This is the oil line from a flow divider to the hose of a brick clamp's far cylinder. It closes the jaw at 160 bar and about 20 l/min.

Positions are from the column's axis: x toward the truck, y toward the far side, z up from the valve shelf.

- It starts in a fitting at (360, −41, 55) that faces +y.
- It ends at (95, 300, 15), also facing +y, in a fitting that needs straight pipe.
- A clamp 30 mm long holds it at (200, 210, 15), running along x.
- Another Ø12 pipe is in the way. It runs along y at x = 289, z = 15, turns at y = 240 toward the column, and shares the clamp.

All fittings are cutting-ring type for 12 mm pipe. The attachment works outdoors. We need 40 a year.

The start lies 40 mm higher than the end, and I use that height to cross the other pipe.

From the divider the line runs level along y to y = 210 and turns toward the column. It then slopes down by 17° and reaches clamp height at x = 228. Where it passes over the other pipe there are almost 6 mm between them. The slope ends about 9 mm before the clamp, so the clamp grips straight pipe. A last right-angle bend at x = 95 leads to the hose, with 60 mm straight for the fitting.

All three bends have a 30 mm radius, so one former makes them. The pipe is 12 × 1.5 mm steel, zinc plated after bending. At 160 bar its wall sees 16 × 9 / (2 × 1.5) = 48 MPa.

The part in build123d (millimetres):

```python
"""Far close pipe.

The solid's origin is the pipe's start, the brief's (360, -41, 55); the axes point the same ways.
Heights in the route are from the floor, where the valve shelf's top lies at 963.
"""

from collections import namedtuple
from build123d import *

Hollow = namedtuple("Hollow", "w h wall r")
Round = namedtuple("Round", "d wall")
Flat = namedtuple("Flat", "w h t")
GUIDE = Hollow(110, 60, 8, 16)
guide_z = 845
guide_top = guide_z + GUIDE.h / 2
CROSS, cross_y = Hollow(80, 80, 8, 16), 225
cross_top = guide_top + CROSS.h
cross_out = cross_y + CROSS.w / 2
ram_x = -110
ram_port_y = 50
ram_port_z = 56
PIPE, pipe_bend_r, line_pitch = Round(12, 1.5), 30, 30  # ISO 8434-1, 12L
pipe_socket = 14
stud_coupling_len = 28
clamp_h = 15
VALVE_SHELF = Flat(235, 2 * cross_out, 8)
shelf_top = cross_top + VALVE_SHELF.t
head_pipe_z = shelf_top + clamp_h
VALVE_BLOCK, valve_at = Flat(60, 90, 185), (275, 40)
open_x = 14
DIVIDER = Flat(50, 70, 75)
divider_at = (360, -90)
divider_inlet_z = 55
head_pipe_y = cross_y
head_pipe_end = 300
loop_x = 465
hop_x = 228  # the far closing pipe comes down here, past the opening pipe


def ring(outer, inner):
    with BuildSketch() as section:
        Circle(outer / 2)
        Circle(inner / 2, mode=Mode.SUBTRACT)
    return section.sketch


def round_tube(size):
    return ring(size.d, size.d - 2 * size.wall)


valve_near, valve_far = -VALVE_BLOCK.h / 2, VALVE_BLOCK.h / 2


def ram_port(lane):
    """A port of the grip cylinder, about its base pin: lane -1 is the base side and opens the jaw, lane 1 is the rod side and closes it."""
    return lane * line_pitch / 2, ram_port_y, ram_port_z


def lane_y(side, lane):
    return side * head_pipe_y - lane * line_pitch / 2


def head_route(side, lane, *start):
    """From the valves along a cross tube to the hose for one port. The far cylinder is the near one turned, and its ports turn with it."""
    x, y = -side * (ram_x + ram_port(lane)[0]), lane_y(side, lane)
    return [*start, (start[-1][0], y, start[-1][2]), (x, y, head_pipe_z), (x, side * head_pipe_end, head_pipe_z)]


pipe_seat, hop_z = stud_coupling_len - pipe_socket, shelf_top + divider_inlet_z
HEAD_ROUTES = [
    head_route(-1, -1, (valve_at[0] + open_x, valve_at[1] + valve_near - pipe_seat, head_pipe_z)),
    head_route(-1, 1, (divider_at[0] + DIVIDER.w / 2 + pipe_seat, divider_at[1], head_pipe_z), (loop_x, divider_at[1], head_pipe_z)),
    head_route(1, -1, (valve_at[0] + open_x, valve_at[1] + valve_far + pipe_seat, head_pipe_z)),
    head_route(1, 1, (divider_at[0], divider_at[1] + DIVIDER.h / 2 + pipe_seat, hop_z)),
]
HEAD_ROUTES[3].insert(2, (hop_x, lane_y(1, 1), head_pipe_z))
corners = HEAD_ROUTES[3]

with BuildPart() as part:
    with BuildLine() as path:
        FilletPolyline(*[Vector(corner) - Vector(corners[0]) for corner in corners], radius=pipe_bend_r)
    sweep(Plane((0, 0, 0), z_dir=Vector(corners[1]) - Vector(corners[0])) * round_tube(PIPE), path.wire())

result = part.part
```
